- Seals and grips a cable where it enters a washed-down motor.
- Datum: the top rim of the gland's fixed body, z = 0, positive outward along the cable.
- Cable: smooth plastic jacket, 14 mm across.
- Body: 20 mm bore below z = 0; its rim is flat from 20.6 to 23 mm across.
- A nut screws down over it to a fixed stop. Inside, the nut has a thread relief 25.4 mm across from z = 0 to 2.5, is 23.4 mm across from there up to z = 4.2, narrows to 20.3 at z = 7.7, and stays so to its mouth at z = 9.2.
- Jets of hot water, caustic foam, about 90 °C from the motor.
- It should slide on by hand and stay centred while the nut is turned.
- Yearly need: 1,000.

Hot water and caustic suit EPDM. The shape steps and tapers, which a small two-part mould gives directly; it parts at the shoulder, and a pin forms the bore.

The bore is 13 mm, so it stretches onto the 14 mm jacket and seals lightly before the nut is tightened. A nose, 19.8 mm across and 3 mm long, centres it in the body. The 23.4 mm shoulder rests on the rim.

The nut stops on metal, so the rubber's own size must set the grip. Its cone is drawn about 0.45 mm a side larger than the nut's, and tightening drives that rubber inward onto the cable.

The top ends at 9.0 mm, 0.2 mm inside the nut's mouth. The last 1.5 mm of the bore opens to 15 mm.

CAD program (CadQuery, mm):

```python
"""Gland insert. Drawn free: the nut's cone presses it onto the cable."""

import cadquery as cq

gland_neck = 8
gland_bore = 20
nut_h = 17.2
nut_mouth = 20.3
insert_d, insert_nose, insert_squeeze = 23.4, 3, 0.5
cable_d = 14


def section(*points):
    """The half section of a turned piece."""
    return cq.Workplane("XZ").polyline([(d / 2, z) for d, z in points]).close()


nut_cone_at = 12.2
nut_cone_len = 3.5
insert_top = nut_h - gland_neck - 0.2
insert_waist = nut_cone_at - gland_neck

cone_end = insert_waist + nut_cone_len
result = (
    section(
        (cable_d - 2 * insert_squeeze, -insert_nose),
        (gland_bore - 0.2, -insert_nose),
        (gland_bore, 0),
        (insert_d, 0),
        (insert_d, insert_waist + 2 * insert_squeeze),
        (nut_mouth + insert_squeeze, cone_end + insert_squeeze),
        (nut_mouth, insert_top),
        (cable_d + 1, insert_top),
        (cable_d - 2 * insert_squeeze, insert_top - 1.5),
    )
    .revolve(360, (0, 0, 0), (0, 1, 0))
    .faces("<Z")
    .edges(cq.selectors.RadiusNthSelector(-1))
    .chamfer(0.5)
)
```
